- Loads the sprung shoe of a miniature slide, and makes the slide's block follow that shoe.
- All distances are from the slide's axis, outward.
- Block: a hole threaded M6 × 0.5, open at 6 mm and running in to 1.9 mm. Nothing may stand out of the block.
- Shoe: its back is at 2.9 mm, with a central hole 2 mm wide and 1.3 mm deep.
- Between them lies a wave washer, 5 mm outside and 2.2 mm bore. It gives 40 N when squeezed to 0.5 mm and must stay central.
- The shoe is also the feed nut. It drags the block along with up to 15 N, across this part's axis.
- Adjusted once with a screwdriver, then locked. Indoors.
- Twelve a year.

The washer's force depends on its height, so I let the length set it. Screwed in until flush, the inner face must stand at 2.9 + 0.5 = 3.4 mm. That makes the threaded body 2.6 mm long, and the fitter needs no gauge.

A dog point 1.94 mm thick and 1.5 mm long passes through the washer and centres it. It enters the shoe by 1 mm and stops 0.3 mm above the bottom, so it never bypasses the spring. It also carries the drive: 15 N over 2.96 mm² is 5 MPa in shear. The price is 0.06 mm of lost motion when the slide reverses.

Thread and dog point are turned together from 303 bar. A screwdriver slot, 1.3 mm wide and 1 mm deep, is milled in the outer face, since a head would stand out of the block. The screw is blackened.

The part in FreeCAD (millimetres):

```python
"""Gib screw. Screwed in flush, it loads the wave washer on the shoe; its dog point centres the washer and ties the nut to the block.
z = 0 is the threaded body's inner face, 3.4 mm from the slide's axis; +z points outward"""

import FreeCAD as App
import Part
from FreeCAD import Vector

GIB_FLAT = 2.2
SHOE_T = 0.7
WAVE_WASHER = (5, 2.2, 0, 0.5)  # DIN 137 M2 as fitted: outside, bore, and its two faces
GIB_THREAD, GIB_BOSS, GIB_PIN, GIB_SLOT = (6, 0.5), (3.8, 6), (2, 1.5), (4.4, 1.3, 1)  # thread and pitch; a corner of the block, whose second figure is the height of the hole's mouth; width of the shoe's hole and length of the dog point; the slot's length, width and depth
GIB_SCREW_AT = GIB_FLAT + SHOE_T + WAVE_WASHER[3]


def half_section(*points):
    """The outline (radius, z) of a round piece."""
    corners = [Vector(r, 0, z) for r, z in points]
    return Part.Face(Part.makePolygon(corners + corners[:1]))


def knob(d, near, far, edge=0.3):
    """Outline of a cylinder with both edges broken; here, the threaded body."""
    way = 1 if far > near else -1
    return [(d / 2 - edge, near), (d / 2, near + way * edge), (d / 2, far - way * edge), (d / 2 - edge, far)]


def slot_face(length, width, z):
    """A slot with round ends, centred on the z axis; length is overall."""
    r = width / 2
    c = length / 2 - r
    a, b = Vector(-c, -r, z), Vector(c, -r, z)
    d, e = Vector(c, r, z), Vector(-c, r, z)
    return Part.Face(Part.Wire([
        Part.LineSegment(a, b).toShape(),
        Part.Arc(b, Vector(c + r, 0, z), d).toShape(),
        Part.LineSegment(d, e).toShape(),
        Part.Arc(e, Vector(-c - r, 0, z), a).toShape(),
    ]))


GIB_SCREW_L = GIB_BOSS[1] - GIB_SCREW_AT

pin, tip = (GIB_PIN[0] - 0.06) / 2, -GIB_PIN[1]
profile = half_section((0, tip), (pin - 0.2, tip), (pin, tip + 0.2), (pin, 0), *knob(GIB_THREAD[0], 0, GIB_SCREW_L), (0, GIB_SCREW_L))
part = profile.revolve(Vector(0, 0, 0), Vector(0, 0, 1), 360)
slot = slot_face(*GIB_SLOT[:2], GIB_SCREW_L).extrude(Vector(0, 0, -GIB_SLOT[2]))

result = part.cut(slot)
Part.show(result)
```
